Please design the lower roll of a hand-cranked jeweller's mill. The two roll axes are 60 mm apart when the faces touch. All positions run from the middle of the face.

- Both sides: a 2.9 mm thrust washer, 30.1 mm bore with a 1.2 mm chamfer on the roll's side, backed by a stop at 68; a 30 mm bush from 68 to 88.
- Left: a gear, bore 25, starts at 89, with two opposite keys 8 × 7 × 18. Its clamping washer seats on the gear at 111.7 and takes an M6 screw.
- Right: a gear, bore 28, from 94.3 to 130.5, with two opposite keys 8 × 7 × 32. A 12 × 14 × 15 pilot bush sits inside this end, flush at 130.5.
- The upper roll has 90° grooves 5, 4.5, 4, 3, 2.5, 2, 1.5, 1.2 and 1 mm wide, with 2.5 mm lands, running left from 18.5 left of the middle. Match them.

Loads: 54 kN on one bush, 340 N m in a jam. Quantity: 1,500 a year.

The face must stay smooth under a rolling force that puts 54 kN on one bush, so the roll is 100Cr6 bar, turned, induction hardened and ground. The 60 mm diameter follows from the axes. A 130 mm face between stops 136 mm apart, less two 2.9 mm washers, leaves 0.2 mm of end float.

Journals are 29.95 mm, to run in the 30 mm bushes. The bush's middle is 13 mm from the shoulder, so 54 kN bends the neck at 266 MPa nominal; a 1 mm radius there eases the notch.

The left seat ends at 111.5, 0.2 mm short of the washer, so the screw clamps the gear and not the shaft. That end stays soft for its M6 thread. On the right, the keyseats leave 3 mm of steel over the pilot bush's 14 mm seat, and 2 mm at the mouth of its lead-in.

Each groove is half as deep as it is wide, so a matched pair closes to a square.

The part in CadQuery (millimetres):

```python
"""Lower roll."""

from math import radians, tan
import cadquery as cq

ROLL_D, ROLL_FACE = 60, 130
VEE_START, VEE_WIDTHS = -18.5, (5, 4.5, 4, 3, 2.5, 2, 1.5, 1.2, 1)
LAND = 2.5
JOURNAL_D, NECK_R, JOURNAL_LEFT, JOURNAL_RIGHT = 30, 1, 89, 94.3
RUN = 0.05
SLIP = 0.02
EDGE, LEAD_IN, LEAD_IN_ANGLE = 0.5, 1, 60  # the pilot bush's seat has a lead-in
LEAD_IN_L = LEAD_IN / tan(radians(LEAD_IN_ANGLE / 2))
SEAT_D = 25
DRIVE_SEAT_D = 28
KEYS = {28: (8, 7, 4, 3.3), 25: (8, 7, 4, 3.3), 22: (6, 6, 3.5, 2.8), 12: (4, 4, 2.5, 1.8)}  # DIN 6885 by seat: width, height, depths in shaft and hub
ROLL_KEYS = 2  # opposite each other, in each gear on a roll
GEAR_KEY_L = 18
OUTPUT_KEY_L = 32
PITCH = {4: 0.7, 5: 0.8, 6: 1, 8: 1.25, 10: 1.5, 16: 1.5}
END_THREAD_L = 15
BLOCK_IN = 68
PILOT_SEAT_D = 14
PILOT_L = 15
OUTPUT_END = 130.5
COUPLING_SEAT_L = 22.5
GEAR_SCREW = 6


def turned(points):
    """A profile of radii and heights, revolved about Z."""
    return cq.Workplane("XZ").polyline(points).close().revolve(360, (0, 0), (0, 1))


def stepped(start, *steps, edge=EDGE):
    """A shaft along Z; each step is a diameter and where it ends. Outside corners are chamfered."""
    points = [(0, start)]
    before = 0
    following = [d for d, _ in steps[1:]] + [0]
    for (d, end), after in zip(steps, following):
        r = d / 2
        points += [(r - edge, start), (r, start + edge)] if d > before else [(r, start)]
        points += [(r, end - edge), (r - edge, end)] if d > after else [(r, end)]
        before, start = d, end
    points.append((0, start))
    return turned(points)


def tapped_hole(d, length, spare=3):
    """A blind thread up from z = 0, drilled so many pitches deeper."""
    core, deep = round(d - PITCH[d], 1) / 2, length + spare * PITCH[d]
    return turned([(0, 0), (0, deep + core * tan(radians(20))), (core, deep), (core, length), (d / 2, length), (d / 2, 0)])


def bush_seat(d, length):
    """A bore down from z = 0, with its lead-in."""
    return turned([(0, 0), (d / 2 + LEAD_IN, 0), (d / 2, -LEAD_IN_L), (d / 2, -length), (0, -length)])


def keyseat(seat_d, length, end):
    """The slot in a shaft; its round ends lie beyond the key, which so bears on its whole length."""
    width, height, sunk, _ = KEYS[seat_d]
    return (
        cq.Workplane("YZ", origin=(seat_d / 2 - sunk, 0, end))
        .center(0, -length / 2)
        .slot2D(length + width, width, 90)
        .extrude(height)
    )


def grooves(start, widths, way):
    """Centre and width of each groove in a row, with equal lands between them."""
    return [(start + way * (sum(widths[:k]) + k * LAND + w / 2), w) for k, w in enumerate(widths)]


VEES = grooves(VEE_START, VEE_WIDTHS, -1)


def plain_roll():
    """The driven roll before its grooves; its second keyed end is bored for the pilot bush."""
    journal, left = JOURNAL_D - RUN, JOURNAL_LEFT + COUPLING_SEAT_L
    roll = (
        stepped(
            -left,
            (SEAT_D - SLIP, -JOURNAL_LEFT),
            (journal, -ROLL_FACE / 2),
            (ROLL_D, ROLL_FACE / 2),
            (journal, JOURNAL_RIGHT),
            (DRIVE_SEAT_D - SLIP, OUTPUT_END),
        )
        .edges("%CIRCLE")
        .filter(lambda e: e.radius() < JOURNAL_D / 2 and abs(e.Center().z) < BLOCK_IN)
        .fillet(NECK_R)
        .cut(tapped_hole(GEAR_SCREW, END_THREAD_L).translate((0, 0, -left)))
        .cut(bush_seat(PILOT_SEAT_D, PILOT_L + 1).translate((0, 0, OUTPUT_END)))
    )
    gear_slot = keyseat(SEAT_D, GEAR_KEY_L, left).mirror("XY")
    output_slot = keyseat(DRIVE_SEAT_D, OUTPUT_KEY_L, OUTPUT_END)
    for k in range(ROLL_KEYS):
        for slot in (gear_slot, output_slot):
            roll = roll.cut(slot.rotate((0, 0, 0), (0, 0, 1), k * 360 / ROLL_KEYS))
    return roll


roll = plain_roll()
for z, w in VEES:
    roll = roll.cut(cq.Workplane("XZ").moveTo(ROLL_D / 2, z).polygon(4, w).revolve(360, (0, 0), (0, 1)))

result = roll
```
